A painting robot's supply box is kept above booth pressure so that solvent vapour stays out. This piece seals its lid.
- Faces: a milled iron rim, 19 mm wide, and a flat 4 mm steel lid of the same outline.
- Outline, from the lid's centre in mm: tangents round 21 mm radii centred at (40, ±99), (62, ±77), (−46, ±99) and (−62, ±83).
- Eight M6 screws at (−40, ±110), (28, ±110) and (±73, ±42).
- Pressure inside: 3 kPa in service, 8 kPa at most.
- Wiped with hydrocarbon solvent; the lid comes off for battery changes.
- 400 a year.

Solvent decides the material: FKM stands it where common rubbers swell. The pressure is tiny, so flat sheet is enough, and a steel-rule die cuts outline and holes in one stroke.

The sheet is 2 mm thick and is meant to be squeezed to 1.6, a fifth. That takes up small unevenness in the rim without asking much of a 4 mm lid between screws up to 84 mm apart.

This holds only if the sheet is closed-cell FKM sponge, which gives way within its cells at roughly 0.1 MPa or less. Solid rubber keeps its volume: the strip would spread from 18.5 to 18.5 × 2 / 1.6 = 23.1 mm, stand about 1.8 mm out past the lid, and bow the lid between the screws. Sponge doesn't stop the screws, so they are turned down evenly to a gap of 1.6 mm and held there by thread lock.

The outer edge stays 0.5 mm inside the lid, so that it doesn't show or catch a cleaning rag. The inner edge follows the rim's, which leaves a strip 18.5 mm wide. The holes are 7 mm for M6, so the rubber drops over the screws without being stretched, and at least 5.5 mm of it remains on either side of each hole.

CAD program (CadQuery, mm):

```python
"""Lid gasket. The lid's centre lies at x = -266, y = 0, and the sheet's underside at z = 0."""

import cadquery as cq

GASKET_SHEET = 2
LID = [(-226, -99), (-204, -77), (-204, 77), (-226, 99), (-312, 99), (-328, 83), (-328, -83), (-312, -99)]  # centres of the corner arcs
LID_R = 21
LID_LAND = 19
LID_SCREWS = [(x, y) for x in (-306, -238) for y in (-110, 110)] + [(x, y) for x in (-339, -193) for y in (-42, 42)]
SCREW_HOLE = 6 + 1


def shrunk(by):
    """The lid's outline, drawn in by this much, as a sheet."""
    return cq.Workplane("XY").polyline(LID).close().offset2D(LID_R - by).extrude(GASKET_SHEET)


result = (
    shrunk(0.5)
    .cut(shrunk(LID_LAND))
    .faces(">Z")
    .workplane(origin=(0, 0, 0))
    .pushPoints(LID_SCREWS)
    .hole(SCREW_HOLE)
)
```
